- Arm that carries a padded cuff behind a patient's left calf and swings about the ankle.
- Datum: hinge axis, on the foot bracket's right-hand face. x runs along the calf, z toward its back, y to the left.
- The arm lies on the bracket's face at y 0, on its right side. Hinge pin 7.9 mm.
- An M6 clamp screw stands in the bracket, 25 mm from the hinge. Seen from the arm it moves from −81° to +64°, measured from x toward z; these must be the end stops.
- Cuff: centred on y 70, x 106 to 186. Its back is a flat strip 18 mm wide at z 72, with 51 mm outside radii beside it. Rivets 4 mm at x 122 and 172.
- Load: 60 N toward z at x 146, y 70.
- Staff and patients touch it; wiped with disinfectant.
- 120 a year.

The cuff sits 70 mm to the side of the hinge, so the arm has to reach round behind the calf. I cut one blank from 4 mm S355 and roll a band in it, which saves a welded joint near the skin.

At the hinge the blank is a quadrant with a 6.5 mm arc slot. The slot's ends stop the swing at 145°, and its flanks give the clamp a face at every angle. From there an arm 25 mm wide runs along the calf. At x 108 to 134 a 26 mm band bends round on a 50 mm inside radius and meets the cuff's flat back. An 18 mm finger follows that flat and takes both rivets.

The band is the weakest place: 60 N × 72 mm = 4.3 N m on 69 mm³, or 62 MPa.

The part is tumbled for the hand's sake and powder-coated. The hinge hole and the two rivet holes are plugged for coating: each has only 0.1 mm of play, and a coat of 0.06 mm on the wall would take 0.12 mm.

CAD program (CadQuery, mm):

```python
"""Calf stay left. The hinge axis is the y axis; the bracket's face, y 0 in the brief, lies at y 107 here."""

import math

import cadquery as cq

PEDAL_HUB = (83, 107)
FOOT_Y = 177
CALF_HANG = 215
DORSIFLEXION = 20
CALF_PIN = 8
STAY_T = 4
CALF_UPRIGHT = CALF_HANG - 90
CALF_SWING, CALF_CLAMP = CALF_UPRIGHT + DORSIFLEXION, (25, 134)  # the clamp's radius and angle on the bracket
CALF_SCREW = 6
QUADRANT_W = 26
QUADRANT_HUB = 36
TROUGH = (106, 186)
TROUGH_BACK = 72
TROUGH_RIVETS = (122, 172)
STAY_HALF, STAY_BAND, STAY_R = 9, (108, 134), 50


def figure(*corners):
    """A polygon; a corner's third number rounds it."""
    points = [c[:2] for c in corners]
    sketch = cq.Sketch().polygon(points + points[:1])
    for x, y, size in (c for c in corners if len(c) > 2):
        corner = cq.selectors.NearestToPointSelector((x, y, 0))
        sketch = sketch.vertices(corner).fillet(size).reset()
    return sketch


def arc_slot(plane, r, start, sweep, w):
    """Draws a round-ended slot of width w along an arc about the plane's origin."""

    def polar(radius, angle, ahead=0):
        a = math.radians(angle)
        return (
            radius * math.cos(a) - ahead * math.sin(a),
            radius * math.sin(a) + ahead * math.cos(a),
        )

    middle, end = start + sweep / 2, start + sweep
    return (
        plane.moveTo(*polar(r + w / 2, start))
        .threePointArc(polar(r + w / 2, middle), polar(r + w / 2, end))
        .threePointArc(polar(r, end, w / 2), polar(r - w / 2, end))
        .threePointArc(polar(r - w / 2, middle), polar(r - w / 2, start))
        .threePointArc(polar(r, start, -w / 2), polar(r + w / 2, start))
        .close()
    )


STAY_Y = PEDAL_HUB[1]

t, back, (low, high) = STAY_T, TROUGH_BACK, STAY_BAND
near, far, shoulder = STAY_Y - t, STAY_Y, back - STAY_R - 2
root, inner, outer = STAY_Y + STAY_R + 2, FOOT_Y - STAY_HALF, FOOT_Y + STAY_HALF


def bracket():
    """The x-z plane at the bracket's near side; a negative extrusion runs towards +y."""
    return cq.Workplane("XZ", origin=(0, near, 0))


quadrant = arc_slot(bracket(), CALF_CLAMP[0], CALF_CLAMP[1] - CALF_HANG, CALF_SWING, QUADRANT_W).extrude(-t)
hub = bracket().circle(QUADRANT_HUB / 2).extrude(-t)
arm = (
    bracket()
    .placeSketch(figure((20, -29), (50, -5, 30), (high, -5, 14), (high, shoulder), (50, shoulder, 20), (20, 31)))
    .extrude(-t)
)
bend = (
    cq.Workplane("YZ", origin=(low, 0, 0))
    .placeSketch(
        figure(
            (near, shoulder),
            (near, back + t, STAY_R + t),
            (root, back + t),
            (root, back),
            (far, back, STAY_R),
            (far, shoulder),
        )
    )
    .extrude(high - low)
)
foot = (
    cq.Workplane("XY", origin=(0, 0, back))
    .placeSketch(
        figure(
            (low, root),
            (high, root),
            (high, inner, 6),
            (TROUGH[1] - 2, inner, STAY_HALF - 1),
            (TROUGH[1] - 2, outer, STAY_HALF - 1),
            (low, outer, STAY_HALF - 1),
        )
    )
    .extrude(t)
)

pin = bracket().circle(CALF_PIN / 2).extrude(-t)
screw_slot = arc_slot(
    bracket(), CALF_CLAMP[0], CALF_CLAMP[1] - CALF_HANG + 0.5, CALF_SWING - 1, CALF_SCREW + 0.5
).extrude(-t)
rivets = (
    cq.Workplane("XY", origin=(0, 0, back))
    .pushPoints([(x, FOOT_Y) for x in TROUGH_RIVETS])
    .circle(4.1 / 2)
    .extrude(t)
)

result = quadrant.union(hub).union(arm).union(bend).union(foot).cut(pin).cut(screw_slot).cut(rivets)
```
